Job: break 6 L/min of farm chemicals into fine drops by spinning at up to 15,000 rpm, hung under a drone's arm. Four per aircraft, 800 a year.

Datum: lower face of the steel hub, on the axis, heights upward.
- The hub is finished and becomes part of your piece. It is 10 in diameter and 5 high, with a hexagon of 12 across flats from height 1 to 4.
- Liquid falls from twelve jets at radius 16, out of a plate 7.5 above the datum.
- Two screw heads, out to radius 13, hang down to 5.8 above the datum.
- The motor gives 0.2 N m continuously and 0.3 at peak.

The liquid must be brought up to the disc's speed before it leaves. Balance matters, as does resistance to washing and to grit. Nothing limits the diameter except the motor.

The motor sets the size. On a disc of 72, carrying 0.1 kg/s out to the rim at 1,571 rad/s would take up to 0.1 x 1,571 x 0.036² = 0.204 N m, over the continuous 0.2 even before seal and air drag. So the disc is 68 in diameter, and its vanes end at 33: that takes at most 0.1 x 1,571 x 0.034² = 0.182 N m, and leaves 0.018 for the drag. The vanes also fan air, and may ask about as much: a machined disc must be run dry at 15,000 rpm, and ask less than 0.018, before the tool is cut.

I mould it in acetal round the steel hub. Acetal is light and takes up little water, and 800 a year repay a simple tool. The hexagon carries the torque, and its ends lock the plastic axially. Rim speed is 53 m/s, for a stress of the order of 1,410 x 53² = 4.0 MPa: low for acetal.

The disc is 2 mm thick. Eighteen vanes, 1.2 wide and 2.5 high, start at radius 19, so the jets land inside them and the liquid spreads before it is caught. A 17 mm boss covers the hub to its full 5 mm, which stays under the screw heads. A 1 mm fillet eases its foot.

The model, in CadQuery:

```python
"""Atomiser disc."""

import math

import cadquery as cq

VANE_R = (19, 33)
DISC_D = 68
DISC_T = 2
DISC_HUB_D = 10
DISC_HUB_H = 5
DISC_VANES = 18
DISC_BOSS_D = 17
DISC_HEX = 12
DISC_HEX_Z = (1, 4)


def hub_blank():
    hexagon = (
        cq.Workplane("XY")
        .workplane(offset=DISC_HEX_Z[0])
        .polygon(6, DISC_HEX / math.cos(math.pi / 6))
        .extrude(DISC_HEX_Z[1] - DISC_HEX_Z[0])
    )
    return (
        cq.Workplane("XY")
        .circle(DISC_HUB_D / 2)
        .extrude(DISC_HUB_H)
        .union(hexagon)
        .edges("%CIRCLE")
        .filter(lambda e: abs(e.Center().z - DISC_HEX_Z[1]) < 0.1)
        .fillet(0.4)
    )


def make_atomiser_disc():
    """Vanes fling the liquid off the rim."""
    boss = cq.Workplane("XY").circle(DISC_BOSS_D / 2).extrude(DISC_HUB_H)
    vanes = (
        cq.Workplane("XY")
        .polarArray(sum(VANE_R) / 2, 0, 360, DISC_VANES)
        .rect(VANE_R[1] - VANE_R[0], 1.2)
        .extrude(DISC_T + 2.5)
    )
    return (
        cq.Workplane("XY")
        .circle(DISC_D / 2)
        .extrude(DISC_T)
        .union(boss)
        .edges("%CIRCLE")
        .filter(lambda e: abs(e.Center().z - DISC_T) < 0.1 and e.radius() < DISC_BOSS_D)
        .fillet(1)
        .union(vanes)
        .cut(hub_blank())
    )


result = make_atomiser_disc()
```
